Half of a bending magnet's yoke is a row of eight insulated steel wedges, 4.5 degrees each, which need a common back. From the bend's centre, the row spans 36 degrees and runs from radius 1,100 to just under 1,900 mm. Four M24 tie rods pass through at radii 1,190 and 1,810, 11.25 degrees to either side of the middle. Behind the wedges, 67 mm are free to the supporting wall. Two of these parts, laid on each other, and an adjusting shim share that space. The half magnet weighs about 2 t and turns with its frame through 220 degrees. The field changes quickly, so no closed metal loop may surround the flux. Yearly need: 32.

The part has to join eight wedges mechanically without joining them electrically round the flux. A flat plate behind them does this: the wedges are welded to it along their backs only, and their insulated sides stay apart.

The plate is a 36 degree sector from radius 1,100 to 1,900, so it covers the whole row. It is plasma cut from S235, which welds readily to the yoke.

At 31 mm each, a pair takes 62 of the 67 mm and leaves about 5 for a shim ground to the measured gap. Both faces are ground, so that the pair beds flat and the wedges' backs lie in one plane; any error there would appear in the magnet's gap.

The four rod holes are 25 mm, drilled in a jig so that they line up through the stack.

The model, in OpenSCAD:

```openscad
// Dipole 1 cheek.

$fn = 96;

BEND_R = 1500;
BEND = 36;
SLICES = 8;
YOKE_T = 31;
SLICE = BEND / SLICES;
ROD_ANGLE = BEND / 2 - 1.5 * SLICE;  // the rods pass through the second slice from each end
YOKE_W = 400;
ROD_OFF = 310;
CLEAR = 25;  // M24

eps = 0.1;

// Points on an arc about the origin, angles measured from +y towards +x
function arc(r, from, to, steps = 96) =
    [for (i = [0 : steps]) let (a = from + (to - from) * i / steps) r * [sin(a), cos(a)]];

module sector(inner, outer) {
    half = BEND / 2;
    polygon(concat(
        arc(BEND_R + inner, -half, half),
        arc(BEND_R + outer, half, -half)
    ));
}

module dipole_rods() {
    for (v = [-ROD_OFF, ROD_OFF], a = [-ROD_ANGLE, ROD_ANGLE])
        translate([(BEND_R + v) * sin(a), (BEND_R + v) * cos(a), -eps])
            cylinder(d = CLEAR, h = YOKE_T + 2 * eps);
}

// Two lie on each other. The slices are welded to the inner one along their
// backs only, so no loop of metal goes round their flux.
module yoke_cheek() {
    difference() {
        linear_extrude(YOKE_T) sector(-YOKE_W, YOKE_W);
        dipole_rods();
    }
}

yoke_cheek();
```
